Six orange LEDs on a strip inside a small drone must show as a row of separate lights along its roof. This part brings their light out and fills the slot. Datum: centre line, y to the rear, z up from the floor; mm.

- Roof: top surface at z 44 at y 5, curved at radius 650 lengthwise and 85 across; 1.1 thick.
- Slot in the roof: 3.6 wide, from y 13.3 to 60.9, its front end pointed over 2.6.
- LED strip below: 10 wide, top face at z 35.2. It is screwed up against two bosses, 3.2 across, at y 9.2 and 64.8, after this part is in.
- The part must not fall out either way, nor stand above the roof.
- Outdoor use, with knocks from fingers; 200,000 a year.

Light has to pass, so the material is translucent PC, which also takes knocks in a thin section. It is injection moulded.

A bar fills the slot with 0.1 mm of play along its sides and at its rear end, and about 0.05 mm at its pointed tip. It ends 0.1 mm below the roof's surface, following its curve. Under the roof it widens into a plate 6.6 mm wide and 1.1 mm thick, from y 11.8 to 62.4. The plate is too large for the slot, so the guide cannot come out upward, and it stops short of both screw bosses.

Two legs, 5 mm wide and 1.1 mm thick, stand on the LED strip near the ends. Once the strip is screwed up they hold the guide within 0.1 mm of the roof, and it needs no fastener of its own.

Five shallow grooves, 2.8 mm long with their floors 0.4 mm below the roof, divide the bar's face into six fields, one for each LED.

Bare grooves do not part the lights: 1.9 mm of translucent PC remains under each and still passes light, and the LEDs' beams overlap in the open 4 to 6.5 mm between strip and plate, so the slot glows as one band. After moulding, the floor of each groove is therefore pad-printed over its full 2.8 x 3.4 mm with an opaque ink made for PC; it lies 0.3 mm below the bar's face, out of the way of fingers. Five dark bars then stand between six lit fields. The beams still mix below them, which does no harm, as all six LEDs light together.

CAD program (CadQuery, mm):

```python
"""Spine guide."""

import math
import cadquery as cq

WALL = 1.1  # thickness of the roof, and of the plate under it
FINE_DRAFT = 0.6  # on ribs, bosses and bores, degrees
PLAY = 0.2  # between moulded pieces that move
CROWN = 44
CROWN_Y = 5
CROWN_ALONG = 650  # radius
CROWN_ACROSS = 85  # radius
SPINE = (13.3, 60.9)  # the light slot's ends
SPINE_WIDTH = 3.6
SPINE_POINT = 2.6  # length of its pointed front end
SPINE_BARS = (26.2, 7.3, 5)  # first, pitch, count
BAND_TOP = 37
STRIP_Z = 34.4
STRIP_THICK = 0.8
STRIP_TOP = STRIP_Z + STRIP_THICK


def crown_z(x, y):
    return CROWN - (y - CROWN_Y) ** 2 / (2 * CROWN_ALONG) - x**2 / (2 * CROWN_ACROSS)


def crown(drop=0.0):
    """All that lies under the doubly curved roof, or drop below it."""
    net = [[cq.Vector(x, y, crown_z(x, y) - drop) for y in range(-100, 101, 20)] for x in range(-40, 41, 10)]
    return cq.Solid.extrudeLinear(cq.Face.makeSplineApprox(net, tol=0.001), cq.Vector(0, 0, -60))


def spine_line(grow=0.0):
    half, tip, end = SPINE_WIDTH / 2 + grow, SPINE[0] - grow, SPINE[1] + grow
    points = [(0, tip - 0.4), (half, tip + SPINE_POINT), (half, end), (-half, end), (-half, tip + SPINE_POINT)]
    return cq.Sketch().polygon(points + points[:1]).vertices().fillet(0.6 + grow)


def light_guide(bar, plate):
    """A bar that fills a slot in the roof, on a plate that lies under the roof."""
    base = cq.Workplane("XY", origin=(0, 0, BAND_TOP - 2))
    under = base.placeSketch(plate).extrude(CROWN - BAND_TOP + 2).intersect(crown(WALL + PLAY / 2))
    filler = base.placeSketch(bar).extrude(CROWN - BAND_TOP + 3).intersect(crown(0.1))
    return under.union(filler).cut(crown(2 * WALL + PLAY / 2))


def guide_leg(x, y):
    """Stands on the light strip, which holds the guide up."""
    width, thick = 5, 1.1
    height = crown_z(x, y) - 1.5 * WALL - STRIP_TOP
    flare = height * math.tan(math.radians(FINE_DRAFT))
    return cq.Workplane("XZ", origin=(x, y, STRIP_TOP)).wedge(
        width, height, thick, -flare, -flare, width + flare, thick + flare, centered=(True, False, True)
    )


plate = (
    cq.Sketch()
    .push([(0, (SPINE[0] + SPINE[1]) / 2)])
    .rect(SPINE_WIDTH + 3, SPINE[1] - SPINE[0] + 3)
    .reset()
    .vertices()
    .fillet(1)
)
guide = light_guide(spine_line(-0.1), plate)
for y in (SPINE[0] + 1, SPINE[1] - 1):
    guide = guide.union(guide_leg(0, y))

first, pitch, count = SPINE_BARS
for k in range(count):  # grooves; opaque ink on their floors parts the lights
    groove = (
        cq.Workplane("XY", origin=(0, first + k * pitch, BAND_TOP))
        .box(SPINE_WIDTH, 2.8, CROWN - BAND_TOP, centered=(True, True, False))
        .cut(crown(0.4))
    )
    guide = guide.cut(groove)

result = guide
```
